In a hair straightener, this piece carries a heated plate (230 °C) and floats with it. Origin: the plate's middle, on its face; x toward the tip, z up, mm.

- Plate: a channel 110 long and 32 wide. Back at z -1.5, skirts inside at y ±14.9, lips inward to ±13.6 from z -3 to -4, heater rails within ±10.2 down to z -5.6. It grows 0.5 in length. A separate black cap, 1.2 thick and down to z -7.25, closes its tip end and floats with it. Its hinge end needs closing.
- Stops above, undersides at z -7.4: a cover up to x -59 and a retainer from x 56.6.
- Below, at x ±38.5: spring pads (2.6 N at rest, 9 N when sunk 1 mm) and 2.4 mm guide pins. Stop ribs at z -9.7 from y ±10 outward. Insulation at z -12.8.
- Shell: 30.4 wide inside, rim at z -5.8.
- Thermal fuse: 4.3 across and 48 long with its wrapped splices, to lie away from the heater. Leads come from below near x -48.

Two per iron, 400,000 a year.

The flanges touch the plate's back at 230 °C, so the carrier is PPS-GF40, which melts at about 280 °C. It is moulded as a tray with a 1.3 mm floor at z -8.7, which meets the stop ribs after 1 mm of travel.

A flange along each side, 1.35 mm thick, runs in the plate's lips with 0.15 mm of play, so the plate slides on from one end and needs no screws. At the hinge end a rounded wall, 3.2 mm thick, closes the channel and leaves 0.4 mm for growth, with as much again at the tip. One tab there and two at the tip reach under the cover and the retainer.

The fuse lies half sunk in a trough in the floor, as far from the heater as the tray allows. The trough's underside stays 0.8 mm clear of the insulation when the carrier is fully sunk. A 10 x 19 mm window lets the leads in. A round hole fits one guide pin and a slot the other, so heat growth and moulding error between them cannot jam the float.

The part in CadQuery (millimetres):

```python
"""Plate carrier."""

import math
import cadquery as cq

SKIN = 1.6
PLAY = 0.15
HALF = 17
RIM = -5.8
PLATE_X = 160
PLATE_L = 110
PLATE_W = 32
END_WALL, END_CAP, END_INSET, END_UNDER = 3.2, 1.2, 0.3, -4.6  # the black ends, behind the plate and before it, lie just inside its outline
TIP_TAB = 5
TIP_TAB_Y = 7.5
PLATE_ROOM = 0.4  # at each end, as the plate grows by 0.5 when hot
PLATE_T = 1.5
SKIRT = 1.1
LIP_Z = -3
FILM = 0.15
TRAY_Z, TRAY_T, TRAY_HALF, TRAY_DRAFT, TRAY_R, TAB, WIRE_WINDOW = RIM - SKIN, 1.3, 13, 3, 0.7, (3, 8), (-48, 10, 19)
FUSE_D = 4
FUSE_WRAP = 48
PAD_XS = (PLATE_X - 38.5, PLATE_X + 38.5)
GUIDE_D = 2.6
FLANGE_Z = LIP_Z + PLAY
TRAY_UNDER = TRAY_Z - TRAY_T
ABOVE = (True, True, False)


def tan(angle):
    return math.tan(math.radians(angle))


def post(x, y, length, width, end, root, draft=0.5):
    """A rib with draft from its root, of these sizes at its free end."""
    height = abs(end - root)
    return (
        cq.Workplane(cq.Plane((x, y, root), (1, 0, 0), (0, 0, end - root)))
        .rect(length + 2 * height * tan(draft), width + 2 * height * tan(draft))
        .extrude(height, taper=draft)
    )


def end_piece(thickness, bottom, draft):
    """A black end from x = 0 outward: as wide as the plate, with rounded edges, and as narrow as the tray where it sinks into the shell."""
    piece = (
        post(thickness / 2, 0, thickness, PLATE_W - 2 * END_INSET, -END_INSET, bottom, draft)
        .edges()
        .filter(lambda edge: edge.Center().x > 0.1 and edge.Center().z > bottom + 0.1)
        .fillet(min(thickness - 0.2, 2))
    )
    waist = TRAY_HALF + (END_UNDER - TRAY_UNDER) * tan(TRAY_DRAFT)
    side = (
        cq.Workplane("YZ")
        .polyline([(TRAY_HALF, TRAY_UNDER), (HALF, TRAY_UNDER), (HALF, END_UNDER), (waist, END_UNDER)])
        .close()
        .extrude(5, both=True)
    )
    return piece.cut(side).cut(side.mirror("XZ"))


end, top, flange, seat = PLATE_L / 2, -PLATE_T, PLATE_W / 2 - SKIRT - 0.2, FUSE_D / 2 + FILM + 0.1
waist = TRAY_HALF + (FLANGE_Z - TRAY_UNDER) * tan(TRAY_DRAFT)

# tray, whose flanges run in the plate's lips and bear its back
right = [(TRAY_HALF, TRAY_UNDER), (waist, FLANGE_Z), (flange, FLANGE_Z), (flange, top), (TRAY_HALF - 0.9, top), (TRAY_HALF - 1.2, TRAY_Z)]
left = [(-y, z) for y, z in reversed(right)]
section = (
    cq.Sketch()
    .polygon([*right, *left, right[0]])
    .vertices(">>Y[1]")
    .fillet(TRAY_R)
    .reset()
    .vertices("<Y")
    .fillet(2 * TRAY_R)
    .reset()
)
carrier = (
    cq.Workplane("YZ", origin=(-end - 1, 0, 0))
    .placeSketch(section)
    .extrude(PLATE_L + 2)
    .cut(post(end + 4.8, 0, 10, 40, TRAY_UNDER - 1, 0))
    .union(
        end_piece(END_WALL, TRAY_UNDER, 0.5)
        .rotate((0, 0, 0), (0, 0, 1), 180)
        .translate((-end - PLATE_ROOM, 0, 0))
    )
)

# a tab under the cover, and two under the retainer
carrier = carrier.union(
    cq.Workplane("XY", origin=(-end - END_WALL, 0, TRAY_UNDER))
    .box(2 * TAB[0] + 1, TAB[1], TRAY_T, centered=ABOVE)
).union(
    cq.Workplane("XY", origin=(end + END_CAP, 0, TRAY_UNDER))
    .rarray(1, 2 * TIP_TAB_Y, 1, 2)
    .box(2 * TAB[0] + 1, TIP_TAB, TRAY_T, centered=ABOVE)
)


def trough(radius):
    """The lower half of a round-ended bar along x."""
    x, slant = FUSE_WRAP / 2, radius * math.sqrt(0.5)
    return (
        cq.Workplane("XY", origin=(0, 0, TRAY_Z))
        .moveTo(-x - radius, 0)
        .threePointArc((-x - slant, -slant), (-x, -radius))
        .lineTo(x, -radius)
        .threePointArc((x + slant, -slant), (x + radius, 0))
        .close()
        .revolve(180, (0, 0, 0), (1, 0, 0))
    )


# trough for the thermal fuse, which keeps it under its holding temperature on the top setting
carrier = carrier.union(trough(seat + TRAY_T)).cut(trough(seat))

carrier = carrier.cut(
    cq.Workplane("XY", origin=(WIRE_WINDOW[0], 0, TRAY_UNDER))
    .box(*WIRE_WINDOW[1:], TRAY_T, centered=ABOVE)
    .edges("|Z")
    .fillet(2)
)

# a hole and a slot slide on the shell's two guide pins
carrier = carrier.cut(
    cq.Workplane("XY", origin=(0, 0, TRAY_UNDER))
    .moveTo(PAD_XS[0] - PLATE_X, 0)
    .circle(GUIDE_D / 2 + 0.1)
    .moveTo(PAD_XS[1] - PLATE_X, 0)
    .slot2D(GUIDE_D + 0.9, GUIDE_D + 0.2)
    .extrude(TRAY_T)
)

result = carrier
```
